Two legs push up on the rear of a simulator's moving frame, and this part passes their force into a cross beam and a rim tube whose facing sides are 199 mm apart. With zero at the middle of the beam's face, the legs' joint feet are centred 95 mm back and 104.4 mm to each side; each has four M8 screws on a 56.5 mm square, turned 22 degrees (anticlockwise from above on the right, clockwise on the left), and two 6 mm dowels 56.5 mm apart on the square's centreline nearest to crosswise. Each leg pushes with up to 4.2 kN, at 37.5 degrees from vertical when parked and at anything up to 70 degrees from square to the plate as the frame moves and tilts, on a pin 56 mm below the plate, three M6 screw heads under the deck need room at 101 mm on the middle line and at 175 mm back and 120 mm to each side, and 20 are needed a year.

Parked, the upward part of a leg's push is 4.24 × cos 37.5° = 3.4 kN, but as the frame tilts the leg can stand nearly square to the plate. Then all 4.24 kN act nearly midway between the two supports. That bends the plate with about 211 N m.

At 15 mm thickness, half the 330 mm width less two M8 threads sees about 38 MPa. The push's sideways part grows only as the square part falls, and however the leg leans the two together stay under 50 MPa. Crosswise, the sideways part bends the plate with at most 4.24 × sin 70° × 63.5 mm = 253 N m, or 37 MPa. This suits 6061, which yields at 80 MPa or more beside a weld, and 15 mm also gives the M8 threads almost two diameters of depth.

The blank is a plain rectangle of 199 × 330 mm, plasma-cut. Its two long edges are welded to beam and tube along their whole length. The deck lies on all three, so the upper edges are chamfered before welding and the seams dressed flush.

Welding pulls the frame about, and the joint positions set the machine's geometry. The M8 threads and the reamed dowel holes are therefore made in a jig after welding. Three 12 mm holes clear the M6 heads, which bear on the deck above.

The model, in CadQuery:

```python
"""Rear joint plate, drawn from the middle of the whole machine: x runs back, y to the right, and the brief's zero is at x = 585, y = 0. The underside is z = 0."""

import math
import cadquery as cq

PRESS = 0.02  # a reamed hole is this much under the pin or bush that is pressed into it
HEAD_WAY = {6: 12, 8: 15}  # a hole that lets a screw's head through
BASE_CIRCLE_R, BASE_HALF_ANGLE = 790, 6
TOP_CIRCLE_R, TOP_HALF_ANGLE = 480, 7.5
REAR_JOINT_X = 680  # the rear pair stands behind the seat, outside the circle, so that all six legs share the driver
CLOTH_T = 1
DOWEL_D = 6
TIE_PITCH = 56.5
DECK = [(-545, -345), (-132, -586), (817, -291), (817, 291), (-132, 586), (-545, 345)]
BAND = (25, 50, 2)  # angle: flange, leg, wall
FRAME_TUBE = (30, 50, 4, 0)
REAR_BEAM_X = 570
TOP_PLATE_T = 15
REAR_PLATE_W = 330
SUBWOOFER_X = 726
SUBWOOFER_THREADS = [(-120, -34), (120, -34), (0, 40)]


def polar(r, angle, z=0):
    return cq.Vector(r * math.cos(math.radians(angle)), r * math.sin(math.radians(angle)), z)


LEG_SPAN = (polar(BASE_CIRCLE_R, BASE_HALF_ANGLE) - polar(TOP_CIRCLE_R, 60 - TOP_HALF_ANGLE)).Length
FRAME_INSET = BAND[2] + CLOTH_T


def fork_plane(side):
    """The top of the plate under a rear fork, with x along the leg as seen from above."""
    low = polar(BASE_CIRCLE_R, 60 - BASE_HALF_ANGLE)
    dx = REAR_JOINT_X - low.x
    dy = -math.sqrt(LEG_SPAN ** 2 - dx ** 2)
    return cq.Plane(origin=(REAR_JOINT_X, side * (low.y + dy), TOP_PLATE_T), xDir=(dx, side * dy, 0), normal=(0, 0, 1))


DOWELS = [(-TIE_PITCH / 2, 0), (TIE_PITCH / 2, 0)]
SUBWOOFER_SCREWS = [(SUBWOOFER_X - y, x) for x, y in SUBWOOFER_THREADS]

front = REAR_BEAM_X + FRAME_TUBE[0] / 2
back = DECK[2][0] - FRAME_INSET - FRAME_TUBE[0]

plate = (
    cq.Workplane("XY", origin=(front, 0, 0))
    .box(back - front, REAR_PLATE_W, TOP_PLATE_T, centered=(False, True, False))
    .copyWorkplane(cq.Workplane("XY", origin=(0, 0, TOP_PLATE_T)))
    .pushPoints(SUBWOOFER_SCREWS)
    .hole(HEAD_WAY[6])
)

# Four M8 and two dowel holes where a fork stands on the plate, threads at their major diameter
for side in (-1, 1):
    plate = (
        plate.copyWorkplane(cq.Workplane(fork_plane(side)))
        .rarray(TIE_PITCH, TIE_PITCH, 2, 2)
        .hole(8)
        .pushPoints(DOWELS)
        .hole(DOWEL_D - PRESS)
    )

result = plate
```
